A sprung castor leg slides on a round rod, so something must stop it turning about that rod. This pin does it: it stands on the moving carrier and runs through a fixed bush.

Heights are from the carrier's top face with the robot at rest.
- The carrier has a 9 mm hole, 19 deep, 35 mm from the rod.
- The fixed plastic bush has a 10 mm bore, from 90 to 100.
- The carrier moves 12 up and 7 down from rest, and the pin must never leave the bush.
- The rod does the exact guiding, so the pin must run loose enough not to bind against it.
- A side shock at the castor puts 130 N on the pin at the bush.
- Indoors, no regular greasing. Forty a year.

At full droop the bush's top is 107 mm above the carrier, so the pin stands 110 mm high and still shows 3 mm above it.

In that position the 130 N shock acts about 102 mm up, and bends the root with 13.3 N m. The 9.04 mm foot then sees 183 MPa. Mild steel would be near its yield, so I use 42CrMo4, quenched and tempered, which has several times that in hand.

The running part is 9.525 mm in diameter, the size of 3/8 inch bar. In the 10 mm bush that leaves 0.475 mm of play, so the pin can't fight the rod. At 35 mm from the rod the leg can turn about 0.4 degrees each way, which a castor doesn't notice.

The foot is 17 mm long and 0.04 mm over the hole, for a press fit. It is smaller than the shank, so a shoulder stops it at the carrier's face. Both ends are chamfered 0.8 mm to lead in. Grinding after the heat treatment brings the foot to size.

The part in build123d (millimetres):

```python
"""Guide pin."""

from build123d import *

ABOVE, BELOW = (Align.CENTER, Align.CENTER, Align.MIN), (Align.CENTER, Align.CENTER, Align.MAX)
PIN_D, PIN_L, PIN_HOLE, PIN_FIT, PIN_FOOT_L = 9.525, 110, 9, 0.04, 17

with BuildPart() as pin:
    Cylinder(PIN_D / 2, PIN_L, align=ABOVE)
    Cylinder((PIN_HOLE + PIN_FIT) / 2, PIN_FOOT_L, align=BELOW)
    rims = pin.edges().filter_by(GeomType.CIRCLE).group_by(Axis.Z)
    chamfer(rims[0] + rims[-1], 0.8)

result = pin.part
```
